This deck carries a guide robot's column, with torso and head, above its base. Datum: the robot's vertical axis; x ahead, y left.

- Below: four M5 posts at (±78, ±92).
- Above: a column with M5 ports at (15±13, ±13), and two gussets with M4 nuts at (15±42, ±36). They bring 29 N·m.
- Around: an opening 276 mm across flats, 304 across corners.
- Four lamp boards 10 mm above its underside, with M3 screws at (±110, ±20) and (±20, ±112).
- Two receivers underneath, M3, at (-116, ±32) and (-116, ±44).
- Two sensor brackets, turned 30° left and right: M3 at radius 91, 9 mm to each side. Nuts can't be reached. Their view, 19 mm wide, crosses the deck from radius 120 outward.
- Two cable grommets for 42 x 24 mm slots at (-52, ±75), front ends turned 33° inward.
- 1,500 a year.

All neighbours meet one level, so the deck is a flat plate. Laser cutting makes most of its many holes in one pass; zinc protects it.

The column's moment decides the thickness. The gussets pass 29 N·m on over 84 mm, and the posts take it over 156 mm. The highest bending moment is about 9.5 N·m, at the gussets' rear screws: 25 MPa in steel 3.04 mm thick. That is low, which keeps the column steady. The thickness also takes M3 threads for the sensor brackets, whose nuts nobody could hold.

The outline is 250 mm square with 72 mm corners, 294 across them, so it drops into the opening with at least 5 mm all round. Two notches, 22 mm wide and open from radius 116, free the sensors' view. The lamp boards get 4.2 mm holes for self-clinching standoffs. Posts and column have 5.5 mm clearance holes, the gussets 4.5.

The part in FreeCAD (millimetres):

```python
"""Top deck."""

import math
import FreeCAD as App
import Part
from FreeCAD import Vector

SIDES = (1, -1)  # left, right
THICK = 3.04
CLEAR = {2: 2.2, 2.5: 2.9, 3: 3.4, 4: 4.5, 5: 5.5, 6: 6.6, 8: 9}  # clearance holes by thread
CLINCH = {3: (4.2, 6.3, 1.5), 4: (5.4, 7.9, 2), 5: (6.4, 8.7, 2)}  # self-clinching nuts and standoffs, by thread: hole, and the nut's body and height
COLUMN_X = 15
LIGHT_HOLES = 40
TOP_DECK_HALF = 125
POSTS = [(78 * a, 92 * b) for a in SIDES for b in SIDES]
DROP_TURNS = (30, -30)
DROP_R = 103
DROP_FOOT = 18
DROP_SCREWS = 18
DROP_NOTCH = (116, 22)
RING_LIGHTS = [(110, 0, 90), (0, 112, 0), (-110, 0, 90), (0, -112, 0)]  # x, y, turn
DOCK_RECEIVERS = [(-116, 38), (-116, -38)]
DECK_WAYS = [App.Placement(Vector(-52, 75 * side, 0), App.Rotation(Vector(0, 0, 1), -33 * side)) for side in SIDES]
DECK_WAY = (42, 24)
COLUMN_PORTS = [(COLUMN_X + 13 * a, 13 * b) for a in SIDES for b in SIDES]
GUSSET_SCREWS = [(COLUMN_X + 42 * a, 36 * b) for a in SIDES for b in SIDES]


def circles(points, d):
    return [Part.makeCylinder(d / 2, THICK, Vector(x, y, 0)) for x, y in points]


def pair(x, y, pitch, turn=0):
    return [(x + pitch / 2 * side * math.cos(math.radians(turn)), y + pitch / 2 * side * math.sin(math.radians(turn))) for side in SIDES]


def plan_view(point):
    return point.x, point.y


def slot(length, width):
    r = width / 2
    x = length / 2 - r
    wire = Part.Wire([
        Part.LineSegment(Vector(-x, -r, 0), Vector(x, -r, 0)).toShape(),
        Part.Arc(Vector(x, -r, 0), Vector(x + r, 0, 0), Vector(x, r, 0)).toShape(),
        Part.LineSegment(Vector(x, r, 0), Vector(-x, r, 0)).toShape(),
        Part.Arc(Vector(-x, r, 0), Vector(-x - r, 0, 0), Vector(-x, -r, 0)).toShape(),
    ])
    return Part.Face(wire).extrude(Vector(0, 0, THICK))


def upright_edges(shape):
    return [e for e in shape.Edges if e.BoundBox.ZLength > THICK / 2]


DROP_HOLES = pair(DROP_R - DROP_FOOT + 6, 0, DROP_SCREWS, 90)
DROP_POINTS = [plan_view(App.Rotation(Vector(0, 0, 1), turn).multVec(Vector(x, y, 0))) for turn in DROP_TURNS for x, y in DROP_HOLES]
RING_LIGHT_POINTS = [p for x, y, turn in RING_LIGHTS for p in pair(x, y, LIGHT_HOLES, turn)]
RECEIVER_POINTS = [p for x, y in DOCK_RECEIVERS for p in pair(x, y, 12, 90)]

deck = Part.makeBox(2 * TOP_DECK_HALF, 2 * TOP_DECK_HALF, THICK, Vector(-TOP_DECK_HALF, -TOP_DECK_HALF, 0))
deck = deck.makeFillet(72, upright_edges(deck))

# the drop sensors look through these
notches = []
for turn in DROP_TURNS:
    notch = Part.makeBox(TOP_DECK_HALF, DROP_NOTCH[1], THICK, Vector(DROP_NOTCH[0], -DROP_NOTCH[1] / 2, 0))
    notch.rotate(Vector(0, 0, 0), Vector(0, 0, 1), turn)
    notches.append(notch)
deck = deck.cut(notches)
notch_edges = []
for edge in upright_edges(deck):
    if any(notch.isInside(edge.CenterOfMass, 0.001, True) for notch in notches):
        notch_edges.append(edge)
deck = deck.makeFillet(3, notch_edges)

holes = [slot(*DECK_WAY).transformed(way.toMatrix()) for way in DECK_WAYS]
holes += circles(POSTS + COLUMN_PORTS, CLEAR[5])
holes += circles(GUSSET_SCREWS, CLEAR[4])
holes += circles(RING_LIGHT_POINTS, CLINCH[3][0])
holes += circles(RECEIVER_POINTS, CLEAR[3])
holes += circles(DROP_POINTS, 3)
deck = deck.cut(holes)

result = deck
Part.show(result)
```
